Coolant, oil and fine chips must not follow a gauge's sliding spindle into its stem. The spindle is ground steel, 4.47 mm across, moves 13.4 mm and can shift about 0.02 mm sideways; the return spring is weak, so the seal may drag with 0.2 N at most. It is held in the stem's 6.2 mm bore by a groove 6.4 mm across and 1.3 mm wide that begins 1.4 mm behind the mouth. Make 30,000 a year, to resist water jets.

Low drag rules out a ring squeezed between groove and spindle. The work is split: a stout rim seals in the groove, and a thin lip alone touches the spindle.

The material is NBR of 60 Shore A, which bears oil and folds in through the bore. It is compression moulded, with one core for the whole bore and the lip.

- The rim is 6.7 mm across, 0.3 over its groove, so it springs out and seals on its outside. At 1.1 mm wide it leaves 0.2 mm of the groove free.
- Its 5.35 mm bore stays clear of the spindle even when the groove closes it in.
- The lip is 4.2 mm across, 0.5 long and 0.25 thick along the radius, which is 0.16 square to its slope, and points outward, so it scrapes dirt off as the spindle goes in. Its drag is estimated at under 0.1 N, and 0.2 N at its tightest, still to be tested.

The rim's wall is only 0.675 mm and the lip's only 0.16 mm, so the first mouldings need a look for short fill, above all at the lip's edge.

The model, in OpenSCAD:

```openscad
// Wiper. 60 Shore A. The rim springs into the stem's groove and seals on its outside diameter; the lip points outward and drags under 0.1 N, 0.2 N at its tightest.

$fn = 96;

WIPER_SEAT_D = 6.4;
// its rim, free
WIPER_D = WIPER_SEAT_D + 0.3;
WIPER_T = 1.1;
// seated, the rim's bore clears the spindle by 0.27 a side, the thickest rim's by 0.05
LIP_D = 4.2;
LIP_ROOT_D = 5.35;
LIP_L = 0.5;
LIP_T = 0.25;

rim = WIPER_D / 2;
root = LIP_ROOT_D / 2;
lip = LIP_D / 2;
tip = WIPER_T + LIP_L;

rotate_extrude()
    polygon([
        [rim, 0],
        [rim, WIPER_T],
        [root + LIP_T, WIPER_T],
        [lip + LIP_T, tip],
        [lip, tip],
        [root, WIPER_T],
        [root, 0]
    ]);
```
